In a spot welding gun, a live aluminium holder is clamped between two aluminium side plates, and one of these parts on each side, 960 a year, keeps the current out of the plates. The gap to fill is 2 mm; four insulating bushes of 21 mm outside diameter cross it at (0, 0), (46, −5), (35, −58) and (75, −58) mm, and the faces overlap over an area with corners near (−18, 76), (−18, −51), (55, −87), (97, −65), (59, 21) and (56, 76). Screws at the four bushes press the stack together with up to 45 kN each, the voltage is only a few volts, and the place is warm and sometimes wet.

Clamping sets the material. Four screws give up to 180 kN on about 6,600 mm² of shim, or 27 MPa, steadily and warm. A soft plastic would creep and let the screws go slack. Phenolic laminate bears it easily, insulates, and comes as 2 mm sheet, so only the outline and holes have to be cut. Ordinary sheet can be some 0.2 mm too thick for the gap, so it is ordered sanded to between 1.9 and 2.0 mm; the screws draw the plates in by the rest.

The outline is a five-sided plate with rounded corners that fills the lower part of the overlap, round the four screws, a little inside its edges, so nothing sticks out to be chipped. Above it the 2 mm gap stays open, and air insulates well enough at a few volts.

The four holes are 21.5 mm, half a millimetre over the bushes. The bushes then never push on the edges of the holes, and the shim slips into place without being forced. Its clamped faces pass on some side load by friction, about 5 MPa at most with a friction of 0.2, which the laminate bears easily; the rest belongs to the bushes and their pins. At least 3 mm of laminate is left round every hole. The outline is routed and the holes are drilled in a jig.

The part in build123d (millimetres):

```python
"""Fixed shim, 2 thick along Y. X and Z run as in the brief, but its (0, 0), the first bush, lies here at X 343, Z -45."""

import math
from typing import NamedTuple
from build123d import *

LEFT = (0, 1, 0)
UP = (0, 0, 1)
CUT = Mode.SUBTRACT


class Thread(NamedTuple):
    pitch: float
    tap_drill: float
    clearance: float
    head: float
    counterbore: float
    key: float


METRIC = {3: Thread(0.5, 2.5, 3.4, 5.5, 6.5, 2.5), 4: Thread(0.7, 3.3, 4.5, 7, 8, 3), 5: Thread(0.8, 4.2, 5.5, 8.5, 10, 4),
          6: Thread(1, 5, 6.6, 10, 11, 5), 8: Thread(1.25, 6.8, 9, 13, 14, 6), 10: Thread(1.5, 8.5, 11, 16, 18, 8),
          12: Thread(1.75, 10.2, 13.5, 18, 20, 10), 14: Thread(2, 12, 15.5, 21, 23, 12), 16: Thread(2, 14, 17.5, 24, 26, 14), 20: Thread(2.5, 17.5, 22, 30, 42, 17)}


def place(origin, z=UP, x=None):
    return Plane(origin, x_dir=x, z_dir=z).location


def point(frame, *at):
    return tuple(round(v, 4) for v in (frame * Pos(*at)).position)


def heading(frame, way):
    return tuple(round(v, 7) for v in (frame * Pos(*way)).position - frame.position)


class Seat(NamedTuple):
    """A round machined face or bore: its floor is at `at`, and it is cleared for `height` along `way`. A fit has a lead-in at its mouth."""
    note: str
    way: tuple
    at: tuple
    d: float
    height: float
    fit: bool = False

    def moved(self, frame):
        return self._replace(way=heading(frame, self.way), at=point(frame, *self.at))


class Pad(NamedTuple):
    """A flat machined face: an outline in `plane`, cleared from `level` to `top`."""
    note: str
    plane: Plane
    outline: list
    level: float
    top: float


class Holes(NamedTuple):
    """Holes whose mouths lie at `spots` and look along `way`. Kinds: drill, flat, ream, and tap with a thread so deep."""
    way: tuple
    spots: list
    d: float
    depth: float
    kind: str = "drill"
    thread: float = 0

    def moved(self, frame):
        return self._replace(way=heading(frame, self.way), spots=[point(frame, *s) for s in self.spots])


LEAD_IN = 0.8
INSULATION = 2


def through_gun(spots, y, d, depth, kind="drill"):
    return Holes(LEFT, [(x, y, z) for x, z in spots], d, depth, kind)


FIXED_SPOTS = [(343, -45), (389, -50), (378, -103), (418, -103)]
SLEEVE_D = 21
FIXED_SHIM = [(327, -28, 6), (327, -95, 8), (398, -129, 16), (438, -110, 14), (402, -28, 8)]


def shim_holes(spots):
    return through_gun(spots, INSULATION, SLEEVE_D + 0.5, INSULATION)


def outline_wire(corners):
    """A closed line through corners (u, v) or (u, v, radius), in the XY plane."""
    spots, turns = [Vector(*c[:2]) for c in corners], []
    for k, (corner, at) in enumerate(zip(corners, spots)):
        radius = corner[2] if len(corner) > 2 else 0
        back, on = (spots[k - 1] - at).normalized(), (spots[(k + 1) % len(spots)] - at).normalized()
        half = math.radians(back.get_angle(on)) / 2
        turns.append([at + back * (radius / math.tan(half)), at + (back + on).normalized() * (radius / math.sin(half) - radius), at + on * (radius / math.tan(half))] if radius else [at])
    edges = []
    for turn, following in zip(turns, turns[1:] + turns[:1]):
        if len(turn) == 3:
            edges.append(Edge.make_three_point_arc(*turn))
        if (following[0] - turn[-1]).length > 1e-6:
            edges.append(Edge.make_line(turn[-1], following[0]))
    return Wire(edges)


def sketch(corners, plane=Plane.XY, level=0):
    return Face(outline_wire(corners)).moved(plane.offset(level).location)


def slab(corners, z0, z1, plane=Plane.XY, taper=0, mode=Mode.ADD):
    """An outline extruded from z0 to z1; with a taper it narrows on the way."""
    face, way = sketch(corners, plane, z0), plane.z_dir * math.copysign(1, z1 - z0)
    if face.normal_at().dot(way) < 0:
        face = sketch(corners[::-1], plane, z0)
    return extrude(face, abs(z1 - z0), dir=way, taper=taper, mode=mode)


def across(corners, y0, y1, taper=0, mode=Mode.ADD):
    """An outline in X and Z, extruded from y0 to y1."""
    return slab(corners, -y0, -y1, Plane.XZ, taper, mode)


def turned(section, frame=Location(), mode=Mode.ADD, angle=360):
    """A half section (radius, z) revolved about the frame's Z axis."""
    return revolve(sketch(section, Plane.XZ).moved(frame), Axis(frame.position, Plane(frame).z_dir), angle, mode=mode)


def cutters(cut):
    if isinstance(cut, Pad):
        return [slab(cut.outline, cut.level, cut.top, cut.plane, mode=Mode.PRIVATE)]
    r = cut.d / 2
    if isinstance(cut, Seat):
        mouth = [(r, cut.height - LEAD_IN), (r + LEAD_IN, cut.height)] if cut.fit else [(r, cut.height)]
        return [turned([(0, 0), (r, 0), *mouth, (0, cut.height)], place(cut.at, cut.way), Mode.PRIVATE)]
    core = METRIC[cut.d].tap_drill / 2 if cut.kind == "tap" else r
    wall = [(r, -cut.thread), (core, -cut.thread)] if cut.kind == "tap" else []
    hole = turned([(0, 0), (r, 0), *wall, (core, -cut.depth), (0, -cut.depth)], mode=Mode.PRIVATE)
    return [hole.moved(place(spot, cut.way)) for spot in cut.spots]


def machined(cuts):
    """Cuts the seats and pads, then the holes."""
    for kinds in ((Seat, Pad), Holes):
        if tools := [tool for cut in cuts if isinstance(cut, kinds) for tool in cutters(cut)]:
            add(tools, mode=CUT)


outline = FIXED_SHIM
spots = FIXED_SPOTS

with BuildPart() as piece:
    across(outline, 0, INSULATION)
    machined([shim_holes(spots)])

result = piece.part
```
